The robot's picking ladder overhangs its carrier and must come off for transport. It is held at two joints, 775 mm apart in height. Please design the carrier's half of such a joint.

Datum is the joint's centre, on the mating face. Behind it ends a steel tube, 90 x 90 mm, centred on the datum. In front lies the ladder's flat flange, with four 13.5 mm holes at 72 mm to each side and 60 mm above and below the centre.

Over ruts one joint sees 12 kN of pull or push and 5 kN downward. When all arms thrust sideways at once, add 1.6 kN m about the vertical axis. Spanners need room round the tube. Weather and washing reach the joint. We need 40 a year.

The flange is welded to a steel tube, so it is S235 too: a flat plate, laser-cut with its holes and powder-coated with the frame.

First the bolts. The pull gives 12 / 4 = 3 kN each, and the sideways moment adds 1,600 / 0.144 / 2 = 5.6 kN on one side. M12 bolts carry 8.6 kN easily.

The plate's bending is more critical. The bolts stand 27 mm outside the tube's wall, so two of them bend the plate with 2 x 8.6 kN x 27 mm = 464 N m. At 12 mm thickness and 166 mm height the stress is 464,000 / (166 x 12² / 6) = 116 MPa, half the yield strength.

The outline is 190 x 166 mm with 12 mm corners. That leaves 23 mm from each hole's centre to the nearest edges, and the 27 mm beside the tube leave room for the bolt heads and the weld.

CAD program (CadQuery, mm):

```python
"""Outrigger flange. The carrier's half of the bolted joint that holds the ladder; the steel tube is welded to its back."""

import cadquery as cq

CLEAR = {3: 3.4, 4: 4.5, 5: 5.5, 6: 6.6, 8: 9, 10: 11, 12: 13.5, 16: 17.5}  # ISO 273, medium


def grid(us, vs):
    return [(u, v) for u in us for v in vs]


FLANGE_T = 12
FLANGE_HOLES = grid((-72, 72), (-60, 60))

result = (
    cq.Workplane("XZ")
    .rect(190, 166)
    .extrude(-FLANGE_T)
    .edges("|Y")
    .fillet(12)
    .cut(cq.Workplane("XZ").pushPoints(FLANGE_HOLES).circle(CLEAR[12] / 2).extrude(-FLANGE_T))
)
```
